Two toothed belts carry the drive along the cheeks of a robot's wrist, each between two equal pulleys. One pulley design serves all four places, so 6,000 are needed a year. Each sits on a 20 mm shaft that projects 27 mm from a bearing's face, with a 6 × 6 × 22 mm key sunk 3.5 mm into it and an M6 thread in its end. The bearing's inner ring is 27 mm across at its face; the outer ring must not be touched. The belt is 20 mm wide with an 8 mm pitch HTD profile. A cover leaves 41 mm of height and, between its screw bosses, 70 mm of radius round the shaft. At one of the four places six M6 screw heads, 10 mm across on a 100 mm circle round the shaft, stand 4 mm above the bearing's face. Torque peaks at 86 N m, at up to 1,325 rpm, dry.

With 32 teeth the pitch diameter is 32 × 8 / π = 81.5 mm. Peak belt pull is then 86 / 0.0407 = 2.1 kN, and the pulley stays well inside the cover.

The key decides the alloy. Its 16 mm straight part bears 2.5 mm deep in the hub: 86,000 / 10 / (16 × 2.5) = 215 MPa. That is close to yield for 6061-T6, so I take 7075-T6. It is turned, then the belt grooves are milled.

One 87 mm flange is turned on, next to the bearing. It passes inside the screw heads there with 45 - 43.5 = 1.5 mm to spare. The grooves run out at the other end, where the belt slips on and a separate disc closes the side. The pulley is 28 mm long, 1 mm more than the shaft, so the end screw clamps disc and pulley firmly. A 26.5 mm land touches only the bearing's inner ring. The keyway alone would all but cut through this land: its corners lie √(12.8² + 3²) = 13.15 mm from the axis, which would leave 0.1 mm of wall, and none at the chamfer. That sliver could tear off beside the bearing, so the land is cut away over the keyway, 6 mm wide and 1 mm deep; the rest of it still bears on the ring.

The part in FreeCAD (millimetres):

```python
"""Pulley."""

import math
import FreeCAD as App
import Part
from FreeCAD import Vector

X, Z = Vector(1, 0, 0), Vector(0, 0, 1)

SHAFT_KEY = (6, 6, 22, 3.5)
CROSS_SHAFT = 20
PULLEY_D = 80.1
PULLEY_TEETH = 32
PULLEY_LONG = 28


def spin(points):
    """Revolves (radius, height) points about Z."""
    corners = [Vector(r, 0, z) for r, z in points]
    face = Part.Face(Part.makePolygon(corners + corners[:1]))
    return face.revolve(Vector(0, 0, 0), Z, 360)


def keyway(wide, reach, start, end):
    return Part.makeBox(reach, wide, end - start, Vector(0, -wide / 2, start))


SHAFT_KEYWAY = (SHAFT_KEY[0], 12.8)
PULLEY_KEYWAY = (*SHAFT_KEYWAY, -1, PULLEY_LONG + 1)
HUB_R, SHOULDER_R, FLANGE_R = 26.5 / 2, 40 / 2, 87 / 2
EDGE = 0.3
GROOVE_DEEP, GROOVE_ROOT, GROOVE_FLANK, GROOVE_TIP, GROOVE_FROM = 3.6, 2.6, 7, 0.9, 6  # ISO 13050 H8M: depth, root radius, flank angle, tip radius


def groove_side():
    """One side of a belt groove on +X: the root's centre, both ends of the flank, the middle of the tip's arc, and where that meets the rim."""
    flank = math.radians(GROOVE_FLANK)
    root = X * (PULLEY_D / 2 - GROOVE_DEEP + GROOVE_ROOT)
    along = Vector(math.cos(flank), math.sin(flank), 0)
    aside = Z.cross(along)
    start = root + aside * (GROOVE_ROOT + GROOVE_TIP)
    tip = start + along * (math.sqrt((PULLEY_D / 2 - GROOVE_TIP) ** 2 - start.dot(aside) ** 2) - start.dot(along))
    outward = Vector(tip).normalize()
    middle = tip + (outward - aside).normalize() * GROOVE_TIP
    return root, root + aside * GROOVE_ROOT, tip - aside * GROOVE_TIP, middle, outward * (PULLEY_D / 2)


def flip(point):
    return Vector(point.x, -point.y, point.z)


bore_r, rim_r = CROSS_SHAFT / 2, PULLEY_D / 2
pulley = spin([
    (HUB_R - EDGE, 0), (HUB_R, EDGE), (HUB_R, 1),
    (SHOULDER_R - EDGE, 1), (SHOULDER_R, 1 + EDGE), (SHOULDER_R, 3),
    (FLANGE_R - EDGE, 3), (FLANGE_R, 3 + EDGE), (FLANGE_R, GROOVE_FROM - EDGE), (FLANGE_R - EDGE, GROOVE_FROM),
    (rim_r, GROOVE_FROM), (rim_r, PULLEY_LONG - EDGE), (rim_r - EDGE, PULLEY_LONG),
    (bore_r + EDGE, PULLEY_LONG), (bore_r, PULLEY_LONG - EDGE), (bore_r, EDGE), (bore_r + EDGE, 0),
])

root, low, high, middle, rim = groove_side()
outline = [
    Part.Arc(flip(low), root - X * GROOVE_ROOT, low),
    Part.LineSegment(low, high),
    Part.Arc(high, middle, rim),
    Part.LineSegment(rim, rim + X),
    Part.LineSegment(rim + X, flip(rim + X)),
    Part.LineSegment(flip(rim + X), flip(rim)),
    Part.Arc(flip(rim), flip(middle), flip(high)),
    Part.LineSegment(flip(high), flip(low)),
]
groove = Part.Face(Part.Wire([curve.toShape() for curve in outline])).extrude(Z * PULLEY_LONG)
groove.translate(Z * GROOVE_FROM)
grooves = [groove.rotated(Vector(0, 0, 0), Z, k * 360 / PULLEY_TEETH) for k in range(PULLEY_TEETH)]
pulley = pulley.cut(grooves)

pulley = pulley.cut(keyway(*PULLEY_KEYWAY))
pulley = pulley.cut(keyway(SHAFT_KEY[0], 14, -1, 1))  # opens the land, which would be a sliver over the keyway

result = pulley.removeSplitter()
Part.show(result)
```
